Air at up to 8 bar must not escape where a gripper's cylinder meets its cover, a joint that closes metal on metal under six M4 screws. The seal lies in a seat 1.15 mm deep round a 57 mm bore, through which a 56.7 mm spigot passes. Measured from the bore's axis, the seat's wall is a 63.2 mm circle with bays of radius 4.7 cut into it round points at radius 35 (0, 60, 120, 180 and 300°), their corners rounded 3.2; at 240° it runs out to 37.2 mm, 22 mm wide with 5 mm corners, round two 2.5 mm air holes that lie 32.2 mm out and 6 mm to either side, of which the one at −6 opens into the bore through a 3 mm channel; 1,500 a year.

Because the joint closes on metal, thickness alone sets the squeeze. A 1.5 mm sheet in the 1.15 mm seat is pressed by 0.35 mm, or 23%.

Solid rubber would have to spread sideways instead, by 3 × 1.5 / 1.15 − 3 = 0.9 mm on a 3 mm land, and the seat leaves almost no room. So the sheet is rubber-cork on an NBR base, which gives in itself and needs little screw force.

The outline follows the seat's wall 0.1 mm inside it. The wall thus locates the gasket and backs it against the pressure. With a 57 mm hole the land is 3 mm wide, and 1.7 mm at the bays. The air holes are 3.5 mm, and one is open towards the bore so that the channel stays free.

The outline is symmetrical about the 240° line, so the gasket also drops into its seat turned over. The air hole at +6 is then open to the bore, and air leaks from one side of the piston to the other. Before the cover goes on, the channel must show through the opening.

One stroke of a steel-rule die cuts the whole outline.

The part in CadQuery (millimetres):

```python
"""Gasket."""

import math
import cadquery as cq

BOLT_ANGLES = (60, 180, 300)
SENSOR_ANGLES = (0, 120)
BOLT_R = 35                         # robot side: 3 x M8 from below or M6 ISO 4762 from above, on PCD 70
SENSOR_R = 35
BORE_MOUTH_D = 57
PORT_ANGLE, PORT_X, PORT_Y = 240, 32.2, 6           # risers from the direct ports
CHANNEL_L = 7
SPIGOT_BORE = 52
GASKET_T = 1.5
GASKET_SEAT_D, GASKET_PLAY = 63.2, 0.1              # the seat's wall locates the gasket and backs it all round
SEAT_PAD_R, SEAT_CORNER_R = 4.7, 3.2                # the wall passes inside bolt holes and lead grooves
EAR_SEAT_R, GASKET_AIR_D = 5, 3.5                   # round the risers

# x runs out between the two risers
SIDE = cq.Plane(
    origin=(0, 0, 0),
    xDir=(math.cos(math.radians(PORT_ANGLE)), math.sin(math.radians(PORT_ANGLE)), 0),
    normal=(0, 0, 1),
)


def gasket_blank(inset=0):
    """The gasket's seat, filled: round the bore, inside every bolt hole and lead groove, and out round both risers."""
    radius, ear = GASKET_SEAT_D / 2 - inset, EAR_SEAT_R - inset
    blank = cq.Workplane("XY").circle(radius).extrude(GASKET_T)
    for angles, distance in ((BOLT_ANGLES, BOLT_R), (SENSOR_ANGLES, SENSOR_R)):
        pad = cq.Workplane("XY").moveTo(distance, 0).circle(SEAT_PAD_R + inset).extrude(GASKET_T)
        for angle in angles:
            blank = blank.cut(pad.rotate((0, 0, 0), (0, 0, 1), angle))
    blank = (
        blank.edges("|Z")
        .filter(lambda e: abs(math.hypot(e.Center().x, e.Center().y) - radius) < 0.01)
        .fillet(SEAT_CORNER_R - inset)
    )

    ears = (
        cq.Workplane(SIDE)
        .center(PORT_X / 2, 0)
        .rect(PORT_X + 2 * ear, 2 * (PORT_Y + ear))
        .extrude(GASKET_T)
        .edges("|Z")
        .fillet(ear)
    )
    blank = blank.union(ears)

    # The two corners where the ears leave the round
    root = SIDE.toWorldCoords((SPIGOT_BORE / 2, 0, GASKET_T / 2))
    corners = sorted(blank.edges("|Z").vals(), key=lambda e: (e.Center() - root).Length)[:2]
    return blank.newObject(corners).fillet(SEAT_CORNER_R + inset)


bore = cq.Workplane("XY").circle(BORE_MOUTH_D / 2).extrude(GASKET_T)
port_b = cq.Workplane(SIDE).moveTo(PORT_X, PORT_Y).circle(GASKET_AIR_D / 2).extrude(GASKET_T)
# Open under port A's channel
port_a = (
    cq.Workplane(SIDE)
    .center(PORT_X - CHANNEL_L / 2, -PORT_Y)
    .slot2D(CHANNEL_L + GASKET_AIR_D, GASKET_AIR_D)
    .extrude(GASKET_T)
)

result = gasket_blank(GASKET_PLAY).cut(bore).cut(port_b).cut(port_a)
```
